A sealed electronics housing of about 6 kg hangs under two aluminium square tubes, 20 × 20 mm with 2 mm walls, in the welded frame of a seafloor crawler. At each of four points an M5 × 35 screw comes up from below through 21 mm of flange, lid and pad, and needs a strong thread inside the tube that lets it clamp hard without crushing the walls. The tube may be drilled upright for this up to 14 mm, nothing may stand above its top face, the place is wet with sea water, and eight are needed a year.

The static load is only about 15 N a screw, so the thread must be sized for clamping. A 2 mm tube wall holds two and a half turns of M5, which would strip. A solid boss through both walls gives the screw 35 − 21 = 14 mm of thread and carries the clamping force past the hollow tube.

It is turned from 6061-T6, which welds to the aluminium frame. The diameter is 10 mm, which leaves 2.5 mm round the M5 thread. The length is 20 mm, flush with both faces of the tube, and 0.5 mm chamfers at both ends give the weld a place to start. They are too small to hold the whole bead, so it is ground flush with the tube at both ends before anodising: nothing may stand above the top face, and the pad has to lie flat on the lower one.

The piece goes in without its hole, which is drawn as it is finished later. Welding heat would distort a finished thread and shift its place, so it is drilled and tapped in the welded frame and anodised together with it.

CAD program (CadQuery, mm):

```python
"""Bearer boss."""

import cadquery as cq

TUBE = 20
BOSS_D = 10  # welded through the bearers and tapped for the housing's screws

result = (
    cq.Workplane("XY")
    .circle(BOSS_D / 2)
    .extrude(TUBE)
    .faces("|Z")
    .edges()
    .chamfer(0.5)
    .faces(">Z")
    .workplane(origin=(0, 0, TUBE))
    .hole(5)
)
```
